One phase of a servo motor has four coils in parallel, and this part joins them to the phase's lead. It lies in a ring-shaped plastic trough; measure heights from the trough's floor and angles round the motor's axis.

The coils' tails, 1.7 mm wire, rise at 7°, 97°, 187° and 277°, with their centres at radius 62.2. They are soldered from above. The lead ends in a ferrule, 4.9 in diameter and 8 long, which points outward at 90° with its axis 4.75 high; it starts at radius 59.1 and is laid in from above.

A rib 2 high, with its outside at radius 59.7, centres the part. The next phase's rib begins at radius 63.2. Resin fills the trough to a height of 9.

Current is 47.5 A continuous and 118.8 A at peak, at about 127 °C. We need 5,000 a year.

The tails and the lead lie on one circle, so an open hoop reaches them all: copper strip 1.5 thick at a mean radius of 60.6, over 284°. It has 0.15 mm of play on the rib, and its outside touches the tails.

The hoop is 5 high, or 7.5 mm². Past the first coil it carries three quarters of the current, 35.6 / 7.5 = 4.75 A/mm², a modest load for copper in resin.

At each tail a tang 5 wide rises to 7.5, which brings the joint up to the soldering iron and still leaves 1.5 mm of resin on top. At 90° an ear 10 wide has a round-bottomed slot of 4.95. The ferrule drops into this fork from above and is soldered on both flanks.

Strip, tangs and fork are cut flat from sheet and then rolled. At 5,000 a year that needs no die.

The part in build123d (millimetres):

```python
"""Busbar U. An open hoop of copper strip; the tails are soldered to its tangs from the rear, and its lead's ferrule lies in the fork."""

from math import cos, degrees, radians, sin
from build123d import *

TEETH = 12
TAIL_ANGLE = 7
BAR_T, BAR_H, TANG_W, TANG_H, FORK_W, HOOP_START = 1.5, 5, 5, 7.5, 10, 85
BAR_R = {"star": 55.9, "U": 60.6, "V": 65.3, "W": 70}
FORK_ANGLE = {"U": 90, "V": 103, "W": 77}  # each lead passes through the openings of the hoops outside it
FERRULE_D = 4.9
FERRULE_H = 4.75
FORK_PLAY = 0.05


def polar(radius, angle):
    return radius * cos(radians(angle)), radius * sin(radians(angle))


COIL_ANGLES = {phase: [(k + 3 * n) * 360 / TEETH for n in range(TEETH // 3)] for k, phase in enumerate("UVW")}


def outline(points, plane=Plane.XY):
    """A closed outline; a third number rounds that corner."""
    with BuildSketch(plane) as sketch:
        Polygon(*[p[:2] for p in points], align=None)
        for x, y, radius in (p for p in points if len(p) == 3):
            fillet(sketch.vertices().sort_by_distance((x, y, 0))[0], radius)
    return sketch.sketch


def radial(radius, angle, z):
    """A place on the busbar ring whose z points away from the axis, and whose x runs along the shaft."""
    return Plane(origin=(*polar(radius, angle), z), x_dir=(0, 0, 1), z_dir=(*polar(1, angle), 0)).location


def notch(width):
    """A round-bottomed slot for a place from radial(), open to the rear."""
    with BuildPart() as slot:
        with BuildSketch():
            with Locations((width, 0)):
                SlotCenterToCenter(2 * width, width)
        extrude(amount=2 * BAR_T, both=True)
    return slot.part


def hoop_ears(phase):
    """Angle and width of what stands up from a busbar, in turn along its hoop: a tang for each tail, and a phase's fork."""
    if phase == "star":
        ears = [(a - TAIL_ANGLE, TANG_W) for angles in COIL_ANGLES.values() for a in angles]
    else:
        ears = [(a + TAIL_ANGLE, TANG_W) for a in COIL_ANGLES[phase]] + [(FORK_ANGLE[phase], FORK_W)]
    return sorted(((angle - HOOP_START) % 360 + HOOP_START, width) for angle, width in ears)


def hoop_spans(phase):
    """Start, end and height of a busbar's hoop, then of each ear."""
    ears = [(angle - degrees(width / 2 / BAR_R[phase]), angle + degrees(width / 2 / BAR_R[phase]), TANG_H) for angle, width in hoop_ears(phase)]
    return [(ears[0][0], ears[-1][1], BAR_H), *ears]


phase = "U"

inner, outer = BAR_R[phase] - BAR_T / 2, BAR_R[phase] + BAR_T / 2
with BuildPart() as bar:
    for start, end, height in hoop_spans(phase):
        revolve(outline([(inner, 0), (outer, 0), (outer, height), (inner, height)], Plane.XZ.rotated((0, 0, start))), Axis.Z, end - start)
    if phase in FORK_ANGLE:
        with Locations(radial(BAR_R[phase], FORK_ANGLE[phase], FERRULE_H)):
            add(notch(FERRULE_D + FORK_PLAY), mode=Mode.SUBTRACT)

result = bar.part
```
